Behind the palm of a classroom robotic hand, small rods move up and down. A cover must keep pupils' fingers off them from behind and from both sides, and pass the hand's load to its foot.

Datum: the foot's centreline at its lower screws; x across with the thumb at +x, z up.

- Foot, against the front face: M3 screws at x = ±7, z = 0 and 9.
- Four pillars, M2, also on the front face: (17, 49), (−28.6, 44.4), (18.6, 3.5), (−22.6, 3.5).
- The palm plate lies 23 mm in front.
- The outer rods reach from about z = 20 to 60, and the inner ones rise to about 72. At the +x edge a moving nut comes down to z = 51.5.
- A 6.2 mm lead bundle is tied to the front face at (−17.3, −1.2).
- Moment from the foot: 1.3 N m.
- 800 a year; low mass counts.

One sheet can guard and carry at once. It is 1.5 mm aluminium, laser-cut, with a wing folded forward at each side.

Each wing is 64 mm high, from z = 12 to 76, and ends 2 mm short of the palm plate. It covers the whole height of the rods, with 8 mm to spare below them and 4 mm above. At the +x edge it passes outside the moving nut, and clears the end of the nut's screw by 1.8 mm. Between the wings the sheet rises to z = 76 too, with a straight top edge.

Wings from z = 27 to 51, just under the nut, could stand 4 mm farther in, and with a low rounded crown between them would save 14 g. But they would not keep fingers off the rods: at the sides the outer ones would be bare for 7 mm below the wings and 9 mm above them, and the inner ones for 21 mm above them; from behind, rods would be bare for up to 11 mm above the crown.

The foot's moment reaches the upper pillars as a couple: 1300 N mm / 43 mm = 30 N. At the foot's upper screws the sheet is about 54 mm wide net of its holes, so 30 N × 38 mm / 20 mm³ gives 57 MPa. Aluminium 5052-H32 yields at 193 MPa.

Two small slots beside the bundle let a cable tie pass round it and through the sheet. The folds have an inside radius of one thickness.

CAD program (FreeCAD, mm):

```python
"""Back cover. x is as in the brief; the brief's z = 0 lies at z = 143 here. The front is towards -y, and the cover's front face lies at y = 10.5."""

from math import cos, radians, sin, tan

import FreeCAD as App
import Part
from FreeCAD import Vector

Y = Vector(0, 1, 0)
COVER_T = 1.5
TAPPED_T = 4  # thickness of the palm plate
M2, M3 = 2, 3
CLEAR = {M2: 2.2, M3: 3.4}
WRAP_D = 6.2
TIE_W = 2.5
TIE_T = 1
PALM_FRONT = -16.5
PALM_BACK = PALM_FRONT + TAPPED_T
BACK_PILLAR_L = 23
COVER_Y = PALM_BACK + BACK_PILLAR_L
PALM_BOTTOM = 137.6
BACK_PILLARS = [(17, 192), (-28.6, 187.4), (18.6, 146.5), (-22.6, 146.5)]
COVER_MID, COVER_HALF, COVER_TILT = -5.7, 39, 4.5  # the wings pass outside the moving nut
GUARD_TOP, GUARD_L, GUARD_FRONT = 219, 64, -10.5
COVER_OUT = 2 * COVER_T
COVER_LOWER_HALF = 26.9
COVER_FOLDS = [  # centre of the bend; outward normal of the wing
    (
        Vector(COVER_MID + side * (COVER_HALF - COVER_OUT - GUARD_L / 2 * sin(radians(COVER_TILT))), COVER_Y - COVER_T, GUARD_TOP - GUARD_L / 2 * cos(radians(COVER_TILT))),
        Vector(side * cos(radians(COVER_TILT)), 0, -sin(radians(COVER_TILT))),
    )
    for side in (-1, 1)
]
WRAP_AT = Vector(-17.3, COVER_Y - WRAP_D / 2, 141.8)  # the servo leads are tied to the cover here
UPRIGHT_SCREWS = [(x, z) for x in (-7, 7) for z in (143, 152)]


def outline(corners):
    """A face inside corners (point, radius)."""
    bends = []
    for i, (point, radius) in enumerate(corners):
        back = (corners[i - 1][0] - point).normalize()
        ahead = (corners[(i + 1) % len(corners)][0] - point).normalize()
        half = back.getAngle(ahead) / 2
        reach = radius / tan(half)
        middle = point + (back + ahead).normalize() * (radius / sin(half) - radius)
        bends.append((point + back * reach, middle, point + ahead * reach, radius))
    edges = []
    for i, (start, middle, end, radius) in enumerate(bends):
        edges.append(Part.LineSegment(bends[i - 1][2], start).toShape())
        if radius:
            edges.append(Part.Arc(start, middle, end).toShape())
    return Part.Face(Part.Wire(edges))


def fold(centre, child, thickness, radius):
    """The quarter round that joins two panels."""
    axis = Y.cross(child)
    half = axis * (GUARD_L / 2)
    inner = centre + Y * radius
    outer = centre + Y * (radius + thickness)
    section = Part.Face(Part.makePolygon([inner - half, inner + half, outer + half, outer - half, inner - half]))
    return section.revolve(centre, axis, 90)


(left_low, left_high), (right_low, right_high) = [
    [
        Vector(centre.x + way * side * GUARD_L / 2 * sin(radians(COVER_TILT)), COVER_Y, centre.z + way * GUARD_L / 2 * cos(radians(COVER_TILT)))
        for way in (-1, 1)
    ]
    for side, (centre, child) in zip((-1, 1), COVER_FOLDS)
]
depth = COVER_Y - COVER_T - GUARD_FRONT

plate = outline([
    (Vector(COVER_MID - COVER_LOWER_HALF, COVER_Y, PALM_BOTTOM), 6),
    (Vector(COVER_MID + COVER_LOWER_HALF, COVER_Y, PALM_BOTTOM), 6),
    (right_low, 0),
    (right_high, 0),
    (left_high, 0),
    (left_low, 0),
]).extrude(Y * COVER_T)

holes = [Part.makeCylinder(CLEAR[M2] / 2, COVER_T, Vector(x, COVER_Y, z), Y) for x, z in BACK_PILLARS]
holes += [Part.makeCylinder(CLEAR[M3] / 2, COVER_T, Vector(x, COVER_Y, z), Y) for x, z in UPRIGHT_SCREWS]
for side in (-1, 1):
    x = WRAP_AT.x + side * (WRAP_D + TIE_T) / 2
    dx, dz = (TIE_T + 1) / 2, (TIE_W + 1) / 2
    slot = outline([
        (Vector(x + i * dx, COVER_Y, WRAP_AT.z + k * dz), 0.4)
        for i, k in ((-1, -1), (1, -1), (1, 1), (-1, 1))
    ])
    holes.append(slot.extrude(Y * COVER_T))
plate = plate.cut(holes)

sides = []
for centre, child in COVER_FOLDS:  # wings beside the whole height of the rods
    root = centre + child * COVER_T
    front = root - Y * depth
    half = child.cross(Y) * (GUARD_L / 2)
    wing = outline([(root - half, 0), (front - half, 2), (front + half, 2), (root + half, 0)])
    sides.append(wing.extrude(child * COVER_T))
    sides.append(fold(centre, child, COVER_T, COVER_T))

result = plate.fuse(sides).removeSplitter()
Part.show(result)
```
